- Turns an ankle drive's torque into the push of a rod. The robot has four; 400 a year.
- Datum: the drive's output face, z = 0 on its axis; x toward the rod.
- Output: a turning ring 43.5 mm across, with six M3 threads on a 37 mm circle from 0°, and two 3 mm pin holes on a 34 mm circle at 80° and 280°.
- The fixed ring's screw heads reach z = −3.5.
- Rod end: ball centre at x = 55, z = 12.5; 13 mm wide, on an M6 screw from above.
- A 4 mm cable leaves through the drive's centre in a rubber sleeve that fits a 10 mm hole.
- Peak torque 42 N m; the rod's force reaches 1,260 N at the worst end of travel.

The ball's lower side lies at z = 6, so that is the crank's top face, and the M6 screw threads straight into it. A rim 1 mm deep drops round the output ring and centres the crank. That makes 7 mm in all, and the M6 thread uses the whole depth.

It is milled from 7075 plate, from both sides. The arm tapers from a 48 mm disc to a 14 mm tip. Where it leaves the disc, 764 N × 31 mm over a section 7 × 21 mm gives 46 MPa. At the end of travel the rod also pulls along the arm, 10 mm off its middle: 1,000 N × 10 mm over 171 mm³ adds 58 MPa.

The M3 heads are sunk by 2.5 mm, with 3.5 mm beneath them. Six such small screws can't be trusted to hold 42 N m by friction, so two 3 mm pins are driven through the crank into the ring once it is screwed on. The cable passes the 10 mm bore.

The model, in FreeCAD:

```python
"""Ankle crank."""

import FreeCAD as App
import Part
from FreeCAD import Vector
from math import cos, radians, sin, sqrt

ANKLE_LEVER = 55
SLIP = 0.04  # play on a diameter that slides or is bonded
Z = Vector(0, 0, 1)


def polar(radius, angle):
    return radius * cos(radians(angle)), radius * sin(radians(angle))


def circle_of(d, angles, z=0):
    return [Vector(*polar(d / 2, a), z) for a in angles]


def evenly(count, start=0):
    return [start + 360 * k / count for k in range(count)]


def crank_outline(hub, root, tip, radius, z):
    """A disc and a tapering lever run together, with their hollow corners rounded."""
    nx = (root - tip) / ANKLE_LEVER
    normal = Vector(nx, sqrt(1 - nx ** 2), 0)
    along = Vector(normal.y, -normal.x, 0)
    reach = hub + radius
    centre = normal * (root + radius) + along * sqrt(reach ** 2 - (root + radius) ** 2)
    on_hub = centre * (hub / reach)
    middle = centre - (centre * (1 / reach) + normal).normalize() * radius
    on_lever = centre - normal * radius
    on_tip = Vector(ANKLE_LEVER, 0, 0) + normal * tip

    def below(p):
        return Vector(p.x, -p.y, p.z)

    edges = [
        Part.Arc(on_hub, Vector(-hub, 0, 0), below(on_hub)).toShape(),
        Part.Arc(below(on_hub), below(middle), below(on_lever)).toShape(),
        Part.LineSegment(below(on_lever), below(on_tip)).toShape(),
        Part.Arc(below(on_tip), Vector(ANKLE_LEVER + tip, 0, 0), on_tip).toShape(),
        Part.LineSegment(on_tip, on_lever).toShape(),
        Part.Arc(on_lever, middle, on_hub).toShape(),
    ]
    face = Part.Face(Part.Wire(edges))
    face.translate(Vector(0, 0, z))
    return face


def drill(d, start, end, places):
    return [Part.makeCylinder(d / 2, end - start, Vector(p.x, p.y, start)) for p in places]


PILOT = 1  # so deep the output enters the link
STACK_PIN = 3
FACE_PINS = circle_of(34, (80, 280))  # two pins clock the output of an arm or ankle drive, and take the torque that its screws' friction doesn't
RACE = 43.5  # outside of its turning ring
OUTPUT_CIRCLE = 37  # bolt circle of the output


def output_seat(lead=0.3):
    """The recess in a link that takes a drive's output ring."""
    r = (RACE + SLIP) / 2
    profile = Part.makePolygon([
        Vector(0, 0, -PILOT),
        Vector(r + lead, 0, -PILOT),
        Vector(r, 0, -PILOT + lead),
        Vector(r, 0, 0),
        Vector(0, 0, 0),
        Vector(0, 0, -PILOT),
    ])
    return Part.Face(profile).revolve(Vector(0, 0, 0), Z, 360)


def face_pin_ways(thickness):
    """The pins are driven through a hub or crank once it is screwed on."""
    return drill(STACK_PIN, -PILOT, thickness, FACE_PINS)


ANKLE_CRANK = 6
ANKLE_CRANK_SCREWS = circle_of(OUTPUT_CIRCLE, evenly(6), 3.5)

crank = crank_outline(24, 13, 7, 15, -PILOT).extrude(Vector(0, 0, PILOT + ANKLE_CRANK))
crank = crank.cut(output_seat())
crank = crank.cut(drill(10, -PILOT, ANKLE_CRANK, [Vector(0, 0, 0)])[0])

# Clearance holes, with a counterbore
for seat in ANKLE_CRANK_SCREWS:
    crank = crank.cut(Part.makeCylinder(3.4 / 2, seat.z + PILOT + 1, Vector(seat.x, seat.y, -PILOT - 1)))
    crank = crank.cut(Part.makeCylinder(6 / 2, 4, seat))

for pin in face_pin_ways(ANKLE_CRANK):
    crank = crank.cut(pin)

# Tapped hole for the rod end's screw
crank = crank.cut(drill(6, -PILOT - 1, ANKLE_CRANK + 1, [Vector(ANKLE_LEVER, 0, 0)])[0])

result = crank.removeSplitter()
Part.show(result)
```
